This block joins a robot's arm tube to the load cell that bears its tray. Datum: the tube's axis at its mouth, distances forward, mm.

- Tube: 18 bore, with a 5.5 hole in its lower wall 20 behind the mouth.
- Load cell: a bar 12.7 square and 80 long. It begins 40 ahead, its underside 5.7 below the axis. M5 threads in its root lie 45 and 60 ahead. Beyond 70 ahead it must bend freely.
- A plastic hand shell is screwed on from below at 32 and 80 ahead.
- The cell's 3.5 lead enters the tube above the axis.
- The hand leaves a pocket 20.6 wide, with its floor 15 below the axis.
- A leaning guest presses down with 200 N at 302 ahead, and the dishes with 49 N at 165.

240 a year are made.

The weak place is where the block steps down under the load cell. Between pocket floor and cell there are only 9.3 mm, and the block can be 20 wide. At the step the moment is 200 x 0.264 + 49 x 0.127 = 59 N m, which makes 205 MPa. At the first 5.5 mm screw hole it is about 275 MPa if the shelf carries all of it. That is about where 6061 yields. 7075-T6 has nearly twice that strength, so I mill the block from sawn 7075 bar.

The spigot is 17.6 mm and 36 long, with an M5 thread at 20 for the screw through the tube. The body is 25 high, and the shelf runs from 38 to 68 ahead. Beyond it a tongue goes on to 88. The hand is held by two M4 threads, one in the body and one in the tongue. The tongue lies 1 mm lower than the shelf, so the cell can bend without touching it.

A groove 6 mm wide along the top leads the cable into the tube.

The model, in CadQuery:

```python
"""Wrist block. Its origin lies in the mouth of the arm tube; the shelf bears the root of the load cell, and the tongue ahead of it the hand."""

import cadquery as cq

CLEAR = {3: 3.4, 4: 4.5, 5: 5.5, 6: 6.6, 8: 9}
TRAY_Z = 1037
PLATE = 6
PIPE_Z = 1024
PIPE_END = -157
SPIGOT_D, SPIGOT_L, WRIST_PIN = 17.6, 36, 20
WRIST_W, WRIST_LOW, WRIST_HIGH, WRIST_BODY, WRIST_SHELF, WRIST_L, WRIST_RELIEF, WRIST_GROOVE, HAND_SCREWS = 20, -15, 10, 38, 68, 88, 1, (6, 6.5), (32, 80)
CELL = 12.7
CELL_Y = PIPE_END - WRIST_BODY - 2
CELL_HOLES = (5, 20, 60, 75)
CELL_Z = TRAY_Z - PLATE - CELL

WRIST_CELL_HOLES = [(0, CELL_Y - y - PIPE_END) for y in CELL_HOLES[:2]]

shelf = CELL_Z - PIPE_Z
block = (
    cq.Workplane("YZ")
    .polyline([(0, WRIST_HIGH), (-WRIST_BODY, WRIST_HIGH), (-WRIST_BODY, shelf), (-WRIST_SHELF, shelf), (-WRIST_SHELF, shelf - WRIST_RELIEF),
               (-WRIST_L, shelf - WRIST_RELIEF), (-WRIST_L, WRIST_LOW), (0, WRIST_LOW)])
    .close()
    .extrude(WRIST_W / 2, both=True)
)
spigot = cq.Workplane("XZ").circle(SPIGOT_D / 2).extrude(-SPIGOT_L).faces(">Y").edges().chamfer(0.8)

# cable groove
groove = (
    cq.Workplane("XY", origin=(0, 0, WRIST_HIGH - WRIST_GROOVE[1]))
    .box(WRIST_GROOVE[0], 2 * WRIST_L, 20, centered=(True, True, False))
)

block = (
    block.union(spigot)
    .cut(groove)
    .copyWorkplane(cq.Workplane("XY", origin=(0, 0, WRIST_HIGH)))
    .pushPoints([(0, WRIST_PIN)])
    .hole(5)
    .pushPoints([(0, -y) for y in HAND_SCREWS])
    .hole(4)
    .pushPoints(WRIST_CELL_HOLES)
    .hole(CLEAR[5])
)

result = block
```
